When a robot's arm overruns its range, two elastic rings meet edge to edge and stop it. Each ring, 50 mm outside, 25 mm bore and 20 mm high, lies on a flat iron face and needs a stud that holds it there against 47 kN from the side, spread over the ring's height. The face has a 25 mm bore 26 mm deep under the ring; another link sweeps past 27 mm above the face. Rings wear, so the stud must come out from the ring's side, where there is no access from behind. The product uses three, 6,000 a year, in a workshop with oil mist and dust.

The side force acts 10 mm above the face on average. At the mouth of the bore it bends the stud with 47 × 10 = 470 N m. A 25 mm section has a modulus of 1,534 mm³, so the stress is 306 MPa. Tempered 42CrMo4 yields well above that and needs no hardening after turning.

The shank is 25.06 mm in diameter, so it presses into the 25 mm bore over the full 26 mm and needs no thread or nut. The same diameter runs on through the ring. A 30 mm head, 2.5 mm thick, overlaps the ring by 2.5 mm all round and ends 22.5 mm above the face, clear of the passing link.

An M12 thread, 12 mm deep from the top of the head, takes a puller. In iron 50 mm across, the 0.06 mm of interference grips the shank with about 160 MPa. Over 24.5 mm between the chamfers, with a friction of 0.12, that holds 37 kN. An M8 screw bears only 21 kN in class 8.8 and 35 kN in class 12.9, and would not draw the stud; an M12 screw of class 10.9 bears 70 kN. The drilled hole under the thread ends about 4 mm above the face, so the thread takes nothing from the section at the mouth of the bore.

The bore is blind and the shank fills it, so the air needs a way out. A 3 mm hole along the axis leads it from the end of the shank to the thread, and takes less than 0.1% of the modulus at the mouth of the bore. A flat on the shank would end under the ring, and take some of the grip. The stud is turned from bar, drilled, tapped and painted.

CAD program (CadQuery, mm):

```python
"""Stop stud."""

import math
import cadquery as cq

SHRINK_FIT = 0.06  # interference of the stud in its bore
PITCH = {12: 1.75}  # thread size: pitch
SHOULDER_DAMPER, STOP_DEPTH = (50, 25, 20), 26  # outside, bore, height
HEAD_D, HEAD_HEIGHT = 30, 2.5
EDGE = 1


def pilot_hole(d, depth):
    """Diameter and depth of the drilled hole under a thread."""
    return round(d - PITCH[d] + 0.01, 1), depth + 2 * PITCH[d]


def puller_thread(top, d=12, depth=12):
    r, point = d / 2, math.tan(math.radians(31))
    pilot, floor = pilot_hole(d, depth)
    return (
        cq.Workplane("XZ", origin=(0, 0, top))
        .polyline([(0, 0), (r, 0), (r, -depth), (pilot / 2, -depth), (pilot / 2, -floor), (0, -floor - pilot / 2 * point)])
        .close()
        .revolve(360, (0, 0), (0, 1))
    )


shoulder = SHOULDER_DAMPER[2]
top = shoulder + HEAD_HEIGHT

shank = (
    cq.Workplane("XY", origin=(0, 0, -STOP_DEPTH))
    .circle((SHOULDER_DAMPER[1] + SHRINK_FIT) / 2)
    .extrude(STOP_DEPTH + shoulder)
    .faces("<Z")
    .edges()
    .chamfer(EDGE)
)
head = (
    cq.Workplane("XY", origin=(0, 0, shoulder))
    .circle(HEAD_D / 2)
    .extrude(HEAD_HEIGHT)
    .edges("%CIRCLE")
    .chamfer(EDGE)
)
piece = shank.union(head).cut(puller_thread(top))

# Lets the air out of the blind bore, through the puller's thread.
piece = piece.faces("<Z").workplane(origin=(0, 0, 0)).hole(3)

result = piece
```
